Two knees brace the upright nose frame of a small survey drone against the deck behind it. When somebody lifts the aircraft by its nose, 20 N act upward 55 mm ahead of the frame and try to tip it back. Frame and deck are 2 mm plywood and meet at a right angle, which is the datum corner. The frame has a mortise 6.1 mm high and 2.1 mm wide, centred 7 mm above the deck. The deck's mortise is 14.1 mm long and 2.1 mm wide, centred 19 mm behind the frame, and the deck ends after 44 mm. A circuit board stands close beside each knee. We need 3,000 a year.

The lift makes 20 N × 55 mm = 1.1 N m at the frame, or 0.55 N m for each knee. I cut it from 2 mm plywood, which fits both mortises and glues well to its neighbours. Laser cutting needs no tool for a flat piece like this.

Beside the frame the knee is 14 mm high. Its section modulus there is 2 × 14² / 6 = 65 mm³, so the stress is 8.4 MPa, low for birch. From there it slopes down to a foot 5 mm high, which runs back to 38 mm and gives the glue its length on the deck.

A 6 mm tenon enters the frame and a 14 mm tenon the deck. Both are 2 mm long, so they end flush with the far faces. They only place the knee: 0.1 mm of play over 2 mm of length would let the frame lean forward by 0.05 rad, or 3°. The knee's two straight edges set the right angle, so frame and deck are taped tight against them while the glue dries. That needs no jig.

The part in build123d (millimetres):

```python
"""Nose knee. About the corner between frame and deck: x aft, y up."""

from build123d import *

PLY = 2  # birch plywood
KNEE_OUTLINE = [(0, 0), (38, 0), (38, 5), (20, 5), (4, 14), (0, 14)]
KNEE_FRONT_TENON, KNEE_FOOT_TENON = (7, 6), (19, 14)  # (place, width)


def plan(*outlines, both_sides=False):
    with BuildSketch() as drawn:
        for points in outlines:
            add(Face(Wire.make_polygon(points if sum(a[0] * b[1] - b[0] * a[1] for a, b in zip(points, points[1:] + points[:1])) > 0 else points[::-1])))
        if both_sides:
            mirror(about=Plane.YZ)
    return drawn.sketch


with BuildPart() as knee:
    with BuildSketch():
        add(plan(KNEE_OUTLINE))
        with Locations((0, KNEE_FRONT_TENON[0])):
            Rectangle(2 * PLY, KNEE_FRONT_TENON[1])
        with Locations((KNEE_FOOT_TENON[0], 0)):
            Rectangle(KNEE_FOOT_TENON[1], 2 * PLY)
    extrude(amount=PLY / 2, both=True)

result = knee.part
```
